A 15 kg battery lies in a self-driving cart and must not hop or creep sideways. Two straps over it hold it down; design the strap. The datum is the floor plate's top, at the battery's middle.

1. The battery is 330 mm wide and 88 mm high, with a 2.5 mm chamfer round its top.
2. It stands on EPDM foam that is 6 mm thick when free and starts 1.5 mm above the floor, in a strip of 316 x 30 mm under each strap. The strap must squeeze the foam by 2 mm.
3. M5 threads wait in the floor at 182 mm to each side. Cable ducts begin at 201.
4. Between a socket and a carrying handle there is room for a strap 70 mm wide. One strap's middle lies there, 42 mm from the battery's middle; the other's lies 68 mm to the other side.
5. A bump may lift the battery with 150 N, shared by both straps.
6. A fitter takes the straps off from above for each battery change.
7. Yearly need: 60.

Squeezing the foam by a set amount calls for a stiff strap that stops on the floor, so a webbing belt is out: its tension would depend on the fitter. I bend a hat shape from 2.28 mm S235 sheet, laser-cut and zinc plated.

The inside height is the stack with the foam pressed: 1.5 + 4 + 88 = 93.5 mm. When the feet touch the floor, the foam is squeezed by 2 mm, with nothing to adjust.

Inside, the legs are 333 mm apart, 1.5 mm clear of the battery on each side. That is enough to drop the strap over by hand and little enough to stop creep. The inside bends have a 2.5 mm radius and sit in the battery's chamfer. The strap nearer the battery's middle takes 150 x 68 / 110 = 93 N of a bump. The foam adds more: squeezed by a third, soft EPDM foam pushes back with roughly 0.05 N/mm2, or 470 N per strip. Together these 570 N press right beside the bends, so they hardly bend the top. Each foot holds half of that, 14.4 mm from its screw. The foot bends most at the screw, where the hole leaves a section of 34.5 x 2.28² / 6 = 29.9 mm3. This gives about 137 N/mm2, under 60% of the 235 at which S235 yields. Foam twice as firm would give 250 and could bend the feet for good, so the strips must be ordered soft: at most 0.08 N/mm2 when squeezed by a third, which gives 205.

The feet reach out to 193 mm, short of the ducts, with a 5.5 mm hole at 182 for one screw each. A width of 40 mm stays clear of socket and handle.

CAD program (build123d, mm):

```python
"""Battery strap. z = 0 is the floor's top; y = 0 is the strap's own middle, not the battery's."""

from collections import namedtuple
from build123d import *

SIDES = (-1, 1)
CLEAR = {3: 3.4, 4: 4.5, 5: 5.5, 6: 6.6, 8: 9, 10: 11}
SKIN = 1.52
SHEET = 1.9
TRAY_T = 2.28
SILL_Z = 60
PAN_TOP = SILL_Z + SHEET
BATTERY = (330, 230, 88)
BATTERY_PLAY = 1.5
PAD, PAD_SQUEEZE = (316, 30, 6), 2
BATTERY_Z = PAN_TOP + SKIN + PAD[2] - PAD_SQUEEZE
BATTERY_TOP = BATTERY_Z + BATTERY[2]
STRAP_W = 40
STRAP_SCREW_X = 182
STRAP_END_X = 193
Bent = namedtuple("Bent", "plane points thickness radius")  # the metal lies left of the points


def outline(points, plane=Plane.XY, rounds=None):
    """A polygon; rounds gives the radius at some of its corners, by their number."""
    with BuildSketch() as sketch:
        with BuildLine():
            Polyline(*points, close=True)
        make_face()
        for corner, radius in (rounds or {}).items():
            fillet(sketch.vertices().sort_by_distance((*points[corner], 0))[0], radius)
    face = sketch.sketch.face()
    return plane * (face if face.normal_at().Z > 0 else -face)


def bent_section(bent):
    """The section of a bent sheet, with its inside and outside radii."""
    line = [Vector(*p) for p in bent.points]
    left = [Vector(0, 0, 1).cross((b - a).normalized()) for a, b in zip(line, line[1:])]
    back = [p + (m + n) * (bent.thickness / (1 + m.dot(n))) for p, m, n in zip(line, left[:1] + left, left + left[-1:])]
    rounds = {}
    for k in range(1, len(line) - 1):
        radii = (bent.radius + bent.thickness, bent.radius)
        rounds[k], rounds[2 * len(line) - 1 - k] = radii if left[k - 1].cross(left[k]).Z > 0 else radii[::-1]
    return outline([(p.X, p.Y) for p in line + back[::-1]], bent.plane, rounds)


STRAP_X, STRAP_H = BATTERY[0] / 2 + BATTERY_PLAY, BATTERY_TOP - PAN_TOP
STRAP = Bent(Plane.XZ, [(-STRAP_END_X, 0), (-STRAP_X, 0), (-STRAP_X, STRAP_H), (STRAP_X, STRAP_H), (STRAP_X, 0), (STRAP_END_X, 0)], TRAY_T, 2.5)

with BuildPart() as part:
    extrude(bent_section(STRAP), STRAP_W / 2, both=True)
    with Locations(*[(s * STRAP_SCREW_X, 0, TRAY_T) for s in SIDES]):
        Hole(CLEAR[5] / 2, TRAY_T)

result = part.part
```
